When a drone's folding arm reaches level, this piece must slip over its tail and lock it, taking up 0.25 mm of scatter in height. Axes: x outward from the body's axis, y sideways, z up from the tail's top face.

- Tail: y −5.1 to 5.1, top edge at x 26.2. A shock presses it upward with up to 125 N. With the arm folded, the tail stands upright, from x 30 outward.
- Fixed roof over x 25 to 29, 4.0 mm above the tail at y −2.3. I will shape its underside to suit you.
- Guide: x 25 to 31.45, bed at z −0.23, from y −6.6 back to −17.7, or to −19.7 inside x 29.3. Its outer wall ends at z 1.3.
- Spring: 2.8 mm across, 12.7 mm long, at x 27.7, z 1.2, seated at y −19.7.
- Release: a ring's corner moves from (31.5, −7.9) to (30.0, −12.4), at z 3.0 to 6.2. The tail must then be free. With the arm folded, the corner goes on to (29.1, −14.5).

It runs dry, and must stay locked without relying on the spring. We need 800 a year.

A wedge finds its own depth, which a plain bolt cannot. At 10° it holds itself as long as friction on its two faces exceeds tan 5° = 0.09. Sliding 1.4 mm deeper closes 0.25 mm of scatter.

The tip stands at y −2.3 and covers 2.8 mm of the tail. A 0.8 mm lead-in leaves 2.0 mm flat, so 125 N on 2.0 × 2.8 mm is 22 MPa, against 48 for PA12. With the catch 1.4 mm shallow it is 74, so the tip may bruise. It is powder-printed lying on its sole, so the layers run along the wedge.

An upright lug faces the ring at y −9.3. The ring's corner first crosses 1.4 mm of free room, which the wedge needs for going deeper, then draws the catch back 3.1 mm and clears the tail.

Two legs straddle the spring, which sits on a 2 mm peg. The inner leg is 1.7 mm longer, to keep the catch from cocking in its guide.

The part in FreeCAD (millimetres):

```python
"""Arm catch. On +X, locked; the tail's top face is at z = 225 here. While the arm is folded or rising, its tip rides on the flank of the tail"""

import math
import FreeCAD as App
import Part
from FreeCAD import Vector

LINING = 0.8
PLAY = 0.25
RING_Z = 231
HINGE_Z = 221
TAIL_TOP = 4
KEEPER_R = 25
KEEPER_ROOF_R = 29
CATCH_Z, CATCH_IN, CATCH_OUT = HINGE_Z + TAIL_TOP + 0.02, KEEPER_R + PLAY, 31.2
CATCH_TIP = -2.3
CATCH_BACK = -7
CATCH_END = -11.3
CATCH_GUIDE_END, CATCH_SLOT = -13, 3.1  # the inner leg is the longer, so that the catch can't cock in its guides
CATCH_H, CATCH_LOW, CATCH_LEAD, WEDGE_ANGLE = 4, 2.6, 0.8, 10
TRIGGER_X, TRIGGER_Y, TRIGGER_TOP_Z = 32, -9.3, 230.8  # where the ring draws it back
LOCK_SPRING_X = 27.7
LOCK_SPRING_Z = 226.2
PEG_D = 2
PEG_L = 2.8


def block(x, y, z):
    """A box between two values of each coordinate."""
    return Part.makeBox(x[1] - x[0], y[1] - y[0], z[1] - z[0], Vector(x[0], y[0], z[0]))


def both(half):
    return (-half, half)


def wedge_z(y):
    """The height of a locked catch's back, and of the roof over it."""
    return CATCH_Z + CATCH_H + (CATCH_TIP - y) * math.tan(math.radians(WEDGE_ANGLE))


low, slot = CATCH_Z + CATCH_LOW, [LOCK_SPRING_X + side for side in both(CATCH_SLOT / 2)]
profile = [(CATCH_END, CATCH_Z), (CATCH_TIP - CATCH_LEAD, CATCH_Z), (CATCH_TIP, CATCH_Z + CATCH_LEAD), (CATCH_TIP, wedge_z(CATCH_TIP)),
           (CATCH_BACK, wedge_z(CATCH_BACK)), (CATCH_BACK, low), (CATCH_END, low)]
points = [Vector(CATCH_IN, y, z) for y, z in profile]
catch = Part.Face(Part.makePolygon(points + points[:1])).extrude(Vector(CATCH_OUT - CATCH_IN, 0, 0))
catch = catch.cut(block((KEEPER_ROOF_R, CATCH_OUT), (CATCH_END, CATCH_TIP), (low, RING_Z)))
catch = catch.cut(block(slot, (CATCH_END, CATCH_BACK), (CATCH_Z, low)))
catch = catch.fuse(block((CATCH_IN, slot[0]), (CATCH_GUIDE_END, CATCH_END), (CATCH_Z, low - LINING)))
catch = catch.fuse(block((slot[1], TRIGGER_X), (CATCH_END, TRIGGER_Y), (low - LINING, TRIGGER_TOP_Z)))
peg = Part.makeCone(PEG_D / 2, PEG_D / 2 - 0.2, PEG_L, Vector(LOCK_SPRING_X, CATCH_BACK, LOCK_SPRING_Z), Vector(0, -1, 0))
catch = catch.fuse(peg).removeSplitter()

result = catch
Part.show(result)
```
